- Job: base of a driverless forklift's chassis. It carries 1.7 t of counterweight, a battery of 1.16 t on two rails welded across it at y 650 and 935, and the mast's foot, which presses with about 50 kN.
- Datum: centre plane (x) and truck front (y), in mm. Underside 40 above the ground.
- Walls to meet: x ±480 from y 170 to 375, x ±500 to y 385, then x ±690. The rear corners are cut from (690, 1696) to (366, 2020).
- A steered drive unit goes in from below, turns about (0, 1700) and sweeps a radius of 250; keep 35 clear round it. Its wheel, which reaches the ground, comes out through the tail and needs 420 of width.
- M20 screws from above: (±130 and ±250, 495) and (±520, 1180 and 1620). They reach 20 below the plate's top.
- M12 screws with 27 heads, driven from below: (±410, 403 and 447).
- M16 chain studs come down through at (±321, 377) as the chains wear; leave room for a nut to pass.
- Sensors: M6 at (165 and 265, 212), M5 at (48 and 92, 225).
- Indoors; 30 a year.

The walls draw most of the outline, so my choices are the thickness and the openings. I take 20 mm S355 plate. It gives the M20 screws one diameter of thread, flush with the underside, so no nut hangs into the 40 mm of ground clearance. The sensor holes are tapped as well.

The drive unit gets a round well of 580 mm, with a 430 mm wide slot running from it through the rear edge. The wheel can then come out backward while the drive unit stays in place.

The M12 heads need access from below. One slot 32 mm wide and 76 mm long serves each pair and leaves 2.5 mm beside a head. The studs pass 32 mm holes, which also clear an M16 nut at 27.7 mm across its corners.

Everything is a flat contour, so the outline, the openings and the M20 holes are cut in one setting. The M5 and M6 holes, 4.2 and 5 mm before tapping, are too small to cut through 20 mm of steel and are drilled. Then all threads are tapped. The cut edges are broken by 0.3 mm for hands and paint; the round holes are drawn sharp and get the same break by hand.

CAD program (CadQuery, mm):

```python
"""Floor plate."""

import math
import cadquery as cq

HALF = 700
PLATE = 20
THIN = 10
EDGE_BREAK = 0.3
APRON_Y = 170
WALL_Y = 375
CORNER_Y, TAIL_Y = 1700, 2030  # cut rear corners
TAIL_X = HALF - (TAIL_Y - CORNER_Y)
CHEEK_X = 480
FOOT_BOLTS = [(x, 495) for x in (-250, -130, 130, 250)]
WEIGHT_BOLTS = [(x, y) for x in (-520, 520) for y in (1180, 1620)]
WELL_D = 580  # room for the steered wheel
GATE_X = 215
DRIVE_Y = 1700
RAM_X = 410
RAM_Y = 425
BASE_SCREW = 22
SHEAVE_R = 68
MAIN_CHAIN_X = 321
MAIN_SHEAVE_Y = 445
MAST_SWITCH_AT = (70, 225)


def mirrored(*half):
    """Points of the right half, followed by those of the left."""
    return [*half, *((-p[0], *p[1:]) for p in half[::-1])]


def grid(us, vs, centre=(0, 0)):
    return [(centre[0] + u, centre[1] + v) for u in us for v in vs]


def about(centre, places):
    return [(centre[0] + u, centre[1] + v) for u, v in places]


def pm(v):
    return (-v, v)


HEIGHT_AT = (215, 212)
MAST_SWITCH_SCREWS = grid(pm(22), [0])
ADJUSTER_WAYS, ADJUSTER_WAY = grid(pm(MAIN_CHAIN_X), [MAIN_SHEAVE_Y - SHEAVE_R]), 32  # for the studs of worn chains


def tail_outline(inset):
    cut = inset * math.tan(math.radians(22.5))
    return (HALF - inset, CORNER_Y - cut), (TAIL_X - cut, TAIL_Y - inset)


# the outline, with its rear corners rounded
floor = (
    cq.Workplane("XY", origin=(0, 0, PLATE))
    .polyline(mirrored((CHEEK_X, APRON_Y), (CHEEK_X, WALL_Y), (CHEEK_X + PLATE, WALL_Y), (CHEEK_X + PLATE, WALL_Y + THIN), (HALF - THIN, WALL_Y + THIN), *tail_outline(THIN)))
    .close()
    .extrude(-PLATE)
    .edges("|Z")
    .filter(lambda e: e.Center().y > WALL_Y + PLATE)
    .fillet(30)
)

# the wheel well, open to the rear through the gate
gate_y = DRIVE_Y + math.sqrt((WELL_D / 2) ** 2 - GATE_X**2)
floor = (
    floor.moveTo(-GATE_X, TAIL_Y)
    .lineTo(-GATE_X, gate_y)
    .threePointArc((0, DRIVE_Y - WELL_D / 2), (GATE_X, gate_y))
    .lineTo(GATE_X, TAIL_Y)
    .close()
    .cutBlind(-PLATE)
)

# the main rams' screws come out here
floor = floor.pushPoints(grid(pm(RAM_X), [RAM_Y])).slot2D(2 * BASE_SCREW + 32, 32, 90).cutBlind(-PLATE)

# the round holes come after the edge break and stay sharp
floor = floor.faces("|Z").edges().chamfer(EDGE_BREAK)
floor = (
    floor.pushPoints(FOOT_BOLTS + WEIGHT_BOLTS)
    .hole(20)
    .pushPoints(ADJUSTER_WAYS)
    .hole(ADJUSTER_WAY)
    .pushPoints(grid(pm(50), [0], HEIGHT_AT))
    .hole(6)
    .pushPoints(about(MAST_SWITCH_AT, MAST_SWITCH_SCREWS))
    .hole(5)
)

result = floor
```
